- Needed: 12 a year, for the joint drives of a walking exoskeleton used indoors.
- It holds a motor's stator true to its rotor, and must pull off rearwards over the rotor and a 58 mm brake for service.
- Zero is the motor plate's shoulder, 92 mm across; distances run rearwards in mm.
- Motor plate: spigot 85.92 across, 6.5 long, with four radial M3 threads at 4.2, every 90° from 0°.
- Stator: 85 across, from 10.7 to 18.7; windings 81 across, from 7.2 to 24.2. Its bore is 59 and the rotor is 58.
- Rear cover: 85.92 across, from 33 to 40.5, with three radial M3 threads at 36.5, every 120° from 30°.
- A drum cover of 92.6 bore slides over everything.
- Torque: 3.9 N·m at peak.

The air gap is only 0.5 mm, so both spigot bores and the stator's seat must share one axis. That makes it a turned part, cut from 6061-T6 tube in two chuckings. Aluminium also leads the winding's heat outward.

The outside is 92 mm, flush with the motor plate and 0.3 mm inside the drum cover. The bores are 86 mm at both ends for the spigots and 85.06 mm for the stator, which is bonded in. A shoulder of 83.5 mm bore sets the stator's depth and clears the winding by 1.25 mm all round. At 3.9 N·m the bond carries 92 N on about 2,100 mm², so glue is enough.

The step from 85.06 to 86 mm at the rear stops the cover. Away from the screws the thinnest wall is 3 mm. It takes countersunk M3 screws whose heads lie 0.2 mm below the surface, because a raised head would catch the drum cover. At the surface their countersinks leave only 0.64 mm of metal to the front end and 0.44 mm to the rear end. Nothing inside is narrower than the stator, so the can slides off with it.

CAD program (build123d, mm):

```python
"""Motor housing. A can with the stator bonded in; it slides off over rotor and brake, and bares the screws that hold the motor plate.
Z runs rearwards, and the motor plate's shoulder, the brief's zero, lies at z = 54.5."""

import math
from collections import namedtuple
from build123d import *

def sin(degrees):
    return math.sin(math.radians(degrees))


def cos(degrees):
    return math.cos(math.radians(degrees))


def polar(radius, degrees):
    return radius * cos(degrees), radius * sin(degrees)


HOUSING_D = 92
MOTOR_HOUSING_Z = (54.5, 95)
CAN_SCREW_Z, CAN_SCREW_ANGLES = 58.7, (0, 90, 180, 270)
STATOR_D = 85
STATOR_Z = (65.2, 73.2)
WINDING_Z = (61.7, 78.7)
CAP_D = 86
CAP_Z = 87.5
CAP_SCREW_Z = 91
CAP_SCREW_ANGLES = (30, 150, 270)
PITCH = {2: 0.4, 3: 0.5, 4: 0.7, 5: 0.8, 6: 1, 8: 1.25}
CLEAR = {2: 2.4, 3: 3.4, 4: 4.5, 5: 5.5, 6: 6.6, 8: 9}
TAP_DRILL = {2: 1.6, 3: 2.5, 4: 3.3, 5: 4.2, 6: 5, 8: 6.8}
STANDING = (Align.CENTER, Align.CENTER, Align.MIN)
Holes = namedtuple("Holes", "mouths along d depth kind sink through", defaults=("drill", 0, False))


def drill(table):
    """Cuts a table of holes out of the piece that is being built."""
    for h in table:
        with Locations(*[Plane(mouth, z_dir=h.along).location for mouth in h.mouths]):
            Cylinder(h.d / 2, h.depth, align=STANDING, mode=Mode.SUBTRACT)
            if h.kind == "tap" and not h.through:
                Cylinder(TAP_DRILL[h.d] / 2, h.depth + 3 * PITCH[h.d], align=STANDING, mode=Mode.SUBTRACT)
            if h.sink:
                Cone(h.sink / 2, h.d / 4, (h.sink - h.d / 2) / 2, align=STANDING, mode=Mode.SUBTRACT)


MOTOR_HOUSING_OUTSIDE = [(HOUSING_D, z) for z in MOTOR_HOUSING_Z]
MOTOR_HOUSING_INSIDE = [
    (CAP_D + 0.6, MOTOR_HOUSING_Z[1]), (CAP_D, MOTOR_HOUSING_Z[1] - 0.3), (CAP_D, CAP_Z), (STATOR_D + 0.06, CAP_Z), (STATOR_D + 0.06, STATOR_Z[0]),
    (STATOR_D - 1.5, STATOR_Z[0]), (STATOR_D - 1.5, WINDING_Z[0]), (CAP_D, WINDING_Z[0]), (CAP_D, MOTOR_HOUSING_Z[0] + 0.3), (CAP_D + 0.6, MOTOR_HOUSING_Z[0])]
CAP_SCREW_SUNK = 0.2
RADIAL_SCREWS = [*[(a, CAN_SCREW_Z) for a in CAN_SCREW_ANGLES], *[(a, CAP_SCREW_Z) for a in CAP_SCREW_ANGLES]]
MOTOR_HOUSING_HOLES = [Holes([(*polar(HOUSING_D / 2, a), z)], (*polar(-1, a), 0), CLEAR[3], 4, sink=6.72 + 2 * CAP_SCREW_SUNK, through=True)
                       for a, z in RADIAL_SCREWS]
profile = MOTOR_HOUSING_OUTSIDE + MOTOR_HOUSING_INSIDE
holes = MOTOR_HOUSING_HOLES

with BuildPart() as piece:
    with BuildSketch(Plane.XZ):
        Polygon(*[(d / 2, z) for d, z in profile], align=None)
    revolve(axis=Axis.Z)
    drill(holes)

result = piece.part
```
